Electricians remove this part to reach the 230 V terminals in the side of a valve actuator, and it must close the box to IP67 against hosing and flooding, at -20 to 50 °C. The housing's joint is 132 × 84 mm with 6 mm corners, its two long sides bowed out by 4 mm, and from its middle there are M5 threads, 10.5 mm deep, at (±60, ±36) mm for the 16 mm socket screws that also hold the actuator's other covers, whose heads are 8.5 mm across. A rubber gasket holds the part 1.2 mm off the joint and insulates it from the earthed housing, the terminals end 14 mm below the joint with wires looping in front of them, nothing may stand more than 45 mm out from it, and 3,000 are needed a year.

A flat plate would bow between screws 120 mm apart and let the gasket go slack. This cover is a shallow box, 17 mm high, whose sides stiffen the rim. Inside it is 13.5 mm deep, which with gap and housing gives the wires 28.7 mm over the terminals.

It is die-cast in aluminium, as 3,000 a year pay for the die. The walls are 3.5 mm, and lean by 4 degrees inside and out so that the casting leaves the die. The screw holes are then drilled.

The corners are notched down to flanges of 6.5 mm, with 5.5 mm from each screw's axis to the wall for its head. The screws then go 16 - 6.5 - 1.2 = 8.3 mm into the housing. Through a flange of only 3.5 mm they would go 11.3 mm and jam at the end of the thread.

Paint protects the outside. The screws' seats stay bare, because only the screws can earth the cover past its gasket.

The part in OpenSCAD (millimetres):

```openscad
// Terminal cover.

$fn = 96;
eps = 0.01;

CLEAR_5 = 5.5;
COVER_WALL = 3.5;
LUG_R = 6;
TERM_W = 132;
TERM_L = 84;
TERM_ARCH = 4;
TERM_H = 17;
TERM_FLANGE = 6.5;
TERM_DRAFT = 4;
TERM_SCREWS = corners(TERM_W - 2 * LUG_R, TERM_L - 2 * LUG_R);

ARCH_STEPS = 48;
EDGE_STEPS = 12;

function corners(w, h) =
    [for (c = [[-1, -1], [1, -1], [1, 1], [-1, 1]]) [c[0] * w / 2, c[1] * h / 2]];

// The points of a bowed long side, from right to left.
function bow(w, h, arch) =
    let (r = (w * w / 4 + arch * arch) / (2 * arch), half = asin(w / 2 / r))
    [for (i = [0 : ARCH_STEPS])
        let (a = half * (1 - 2 * i / ARCH_STEPS))
        [r * sin(a), h / 2 + arch - r + r * cos(a)]];

// A rectangle with round corners; arch bows its two long sides.
// inset moves the whole outline inwards.
module oblong(w, h, r, arch = 0, inset = 0) {
    offset(r = r - inset)
        offset(delta = -r)
            if (arch > 0) {
                side = bow(w, h, arch);
                polygon(concat(side, [for (p = side) -p]));
            } else
                square([w, h], center = true);
}

// An oblong that narrows upwards, with its top edge rounded.
// over extends it below z = 0 along the same draft.
module drafted(w, h, r, arch, length, angle, edge = 0, over = 0) {
    steps = edge > 0 ? EDGE_STEPS : 0;
    inset = (length - edge) * tan(angle) + edge / cos(angle);
    hull() {
        translate([0, 0, -over])
            linear_extrude(eps)
                oblong(w, h, r, arch, -over * tan(angle));
        for (i = [0 : steps]) {
            a = 90 - i * (90 - angle) / EDGE_STEPS;
            translate([0, 0, length - edge + edge * sin(a) - eps])
                linear_extrude(eps)
                    oblong(w, h, r, arch, inset - edge * cos(a));
        }
    }
}

module notches(wall, floor, high, flange, angle, screws, edge = 0) {
    reach = 5.5 + wall + (high - flange) * tan(angle);
    size = 20 + 2 * reach;
    for (p = screws)
        translate([p[0] + 10 * sign(p[0]), p[1] + 10 * sign(p[1]), high])
            mirror([0, 0, 1])
                drafted(size, size, reach - 1, 0, high - floor, angle, edge, over = 1);
}

// A drafted cover with a notch for the screw at each corner.
module lid(w, h, arch, high, flange, angle, screws) {
    difference() {
        drafted(w, h, LUG_R, arch, high, angle, 2);
        notches(0, flange, high, flange, angle, screws, 0.8);
        // room
        difference() {
            drafted(w - 2 * COVER_WALL, h - 2 * COVER_WALL, LUG_R, arch,
                    high - COVER_WALL, angle, 1.5, over = 1);
            notches(COVER_WALL, -2, high, flange, angle, screws);
        }
    }
}

module terminal_cover_casting() {
    lid(TERM_W, TERM_L, TERM_ARCH, TERM_H, TERM_FLANGE, TERM_DRAFT, TERM_SCREWS);
}

difference() {
    terminal_cover_casting();
    for (p = TERM_SCREWS)
        translate([p[0], p[1], -1])
            cylinder(d = CLEAR_5, h = TERM_FLANGE + 2);
}
```
